Ring switchgear weighing 380 kg stands in a substation kiosk on two supports, one under its front edge and one under its rear edge. One design serves both.

- The switchgear's underside is 195 mm above a 5 mm steel floor. It is 1105 mm wide.
- Each edge has two M12 threads, 14 mm deep and open downward, 502.5 mm either side of the middle and 55 mm in from the edge.
- Bolts are fitted from below with the switchgear in place. There is free space beyond both ends.
- Cable openings and a gas duct take up the middle. Keep within 35 mm inward of the bolt line and 55 mm outward.
- Floor bearers cross underneath 182.5 mm to one side of the middle and 217.5 mm to the other.
- Load: 0.93 kN at each bolt.
- Yearly need: 120.

A folded channel on edge gives a foot to weld to the floor, a seat for the switchgear and a deep web between them. It is cut from 4 mm S235 and bent twice, 195 mm high and 1105 mm long.

The bearers are near the middle and the bolts near the ends, so the stand overhangs by up to 320 mm. The web resists this: 0.93 kN × 320 mm over 4 × 195²/6 = 25 cm³ is 12 MPa, before the flanges are counted. The floor plate alone would sag.

Both flanges are 60 mm wide. They reach 25 mm inward of the bolt line and 35 mm outward, so the cable openings stay clear. The upper one has two 13.5 mm holes, 50 mm from the ends. Bolts and spanner come in through the open ends, where 187 mm is free between the flanges. The same piece, turned round, serves the other edge.

The model, in OpenSCAD:

```openscad
// Switchgear stand.

$fn = 96;

CLEAR_12 = 13.5;  // ISO 273 clearance hole
BASE_Z = 115;
CHANNEL_H = 75;
BASE_TOP = BASE_Z + CHANNEL_H;
FLOOR_T = 5;
FLOOR_Z = BASE_TOP + FLOOR_T;
RMU_WAYS = [-30, 405, 740, 1075];
RMU_Z0 = 390;
RMU_W = RMU_WAYS[3] - RMU_WAYS[0];
STAND_W = 60;
STAND_T = 4;
BEND_R = 5;  // inside radius

high = RMU_Z0 - FLOOR_Z;
front = 25;
back = front - STAND_W;
eps = 0.01;

// A block with its two back corners rounded, inset by t from the stand's outside
module rounded_back(t, front) {
    r = BEND_R + STAND_T;
    hull() {
        for (z = [r, high - r])
            translate([back + r, z]) circle(r - t);
        translate([front - 1, t]) square([1, high - 2 * t]);
    }
}

// The section of the bent strip, open to the front
module folded() {
    difference() {
        rounded_back(0, front);
        rounded_back(STAND_T, front + 1);
    }
}

module switchgear_stand() {
    difference() {
        rotate([90, 0, 90])
            linear_extrude(height = RMU_W, center = true) folded();
        for (a = [-1, 1])
            translate([a * (RMU_W / 2 - 50), 0, high - STAND_T - eps])
                cylinder(d = CLEAR_12, h = STAND_T + 2 * eps);
    }
}

switchgear_stand();
```
